In a plating holder, a wafer lies face down and only its face may get wet. A seal in the holder's cup ring keeps the acid copper bath, up to 70 °C, from the wafer's edge and back.

Heights are from the floor of the seal's seat; distances are from the wafer's edge.
- Wafer: 150 mm with a 57.5 mm flat; its face comes to rest at 1.7.
- Seat: follows the wafer's outline, 4.1 outside it. The cup ring's opening begins 2.9 inside it.
- A thin finger ring lies at 1.1, from 2.5 outside the edge outward. It has to be pressed upward.
- Its 48 fingers reach 1.3 inside the edge, flex down by 0.3, and must stay dry.
- About 98 N is available to press the wafer on the seal.
- The seal may not turn in its seat.
- 24 a year.

No round ring can follow a flat, so this seal is moulded to the wafer's outline, which also keys it in its seat. EPDM withstands the acid, and a soft grade of 35 Shore A closes under a light load.

The lip stands from 1.9 to 2.8 mm inside the edge. That is clear of the finger tips and just short of the cup ring's opening. It is 1.95 high, so the wafer squeezes it by 0.25. With about 455 mm of lip, 98 N presses with 98 / (455 × 0.9) = 0.24 MPa.

A bead along the outer edge, 1.5 wide and 1.3 high, is squeezed by 0.2 and pushes the finger ring up. Between bead and lip the web is only 0.8 thick, which gives the fingers their 0.3 to flex.

The mould parts at the flat back, so no flash line crosses the lip.

CAD program (OpenSCAD, mm):

```openscad
// Lip seal. Lip and bead follow the wafer's edge and flat, which keys it in the cup ring; the bead presses the finger ring upward

$fn = 360;
eps = 0.01;

WAFER_Z = -58;
WAFER_D = 150;
WAFER_FLAT = 57.5;
SEAL_Z = WAFER_Z - 1.7;
LIP_SQUEEZE = 0.25;
SEAL_WEB_T = 0.8;
SEAL_BEAD_T = 1.3;
SEAL_LIP_T = WAFER_Z + LIP_SQUEEZE - SEAL_Z;
SEAL_EDGE = -4;
FINGER_ROOT = -2.5;
SEAL_LIP_FROM = 1.9;
SEAL_LIP_TO = 2.8;
WAFER_FLAT_Y = sqrt(pow(WAFER_D, 2) - pow(WAFER_FLAT, 2)) / 2;

// The wafer's edge with its flat, moved inward.
module wafer_outline(inset = 0) {
    difference() {
        circle(r = WAFER_D / 2 - inset);
        translate([-WAFER_D / 2, WAFER_FLAT_Y - inset])
            square([WAFER_D, 20]);
    }
}

module seal() {
    difference() {
        union() {
            difference() {
                linear_extrude(SEAL_BEAD_T)
                    wafer_outline(SEAL_EDGE);
                translate([0, 0, SEAL_WEB_T])
                    linear_extrude(SEAL_BEAD_T)
                        wafer_outline(FINGER_ROOT);
            }
            linear_extrude(SEAL_LIP_T)
                wafer_outline(SEAL_LIP_FROM);
        }
        translate([0, 0, -eps])
            linear_extrude(SEAL_LIP_T + 2 * eps)
                wafer_outline(SEAL_LIP_TO);
    }
}

seal();
```
